A screwed cap closes a service opening in a robot's sloping plastic deck, and rain runs down over it. The hole in the 2.5 mm deck is 41 mm across. The cap has a flat flange 78 mm in diameter and an M40 thread that passes through the hole to a nut inside, 50.8 mm across flats. Something must seal between flange and deck, survive sun, and let the cap be taken off and refitted by hand tools many times. Twenty are needed a year.

Flange and deck are both flat, so a flat ring seals without a groove in either. I cut it by laser from 2 mm EPDM sheet, which stands sun and water and needs no tool at twenty a year.

The bore is 41 mm, to match the hole and pass the thread with 0.5 mm to spare all round. The outside is 81 mm, 1.5 mm beyond the flange. Under the flange that leaves a band 18.5 mm wide, so a scratch in the deck is unlikely to cross it.

The nut should squeeze the ring to about 1.7 mm. That is 15%: enough to close on a formed deck that isn't quite flat, but in solid EPDM it is too hard on the thin plastic. With a modulus of about 4 MPa it takes 0.6 MPa over 3460 mm², or 2.1 kN, even if the rubber slid freely; dry faces grip so wide and thin a band and raise that further. Outside the nut nothing backs the deck, and it would bow.

Before the ring is made, the solid sheet must change to soft closed-cell EPDM sponge, also 2 mm thick, squeezed to about 1.4 mm. At 0.1 MPa or less that takes no more than 350 N.

The model, in CadQuery:

```python
"""Deck seal."""

import cadquery as cq

CAP_D = 78
CAP_THREAD = 40
CAP_SEAL_T = 2

bore = CAP_THREAD + 1
d = CAP_D + 3
length = CAP_SEAL_T

result = cq.Workplane("XY").circle(d / 2).circle(bore / 2).extrude(length)
```
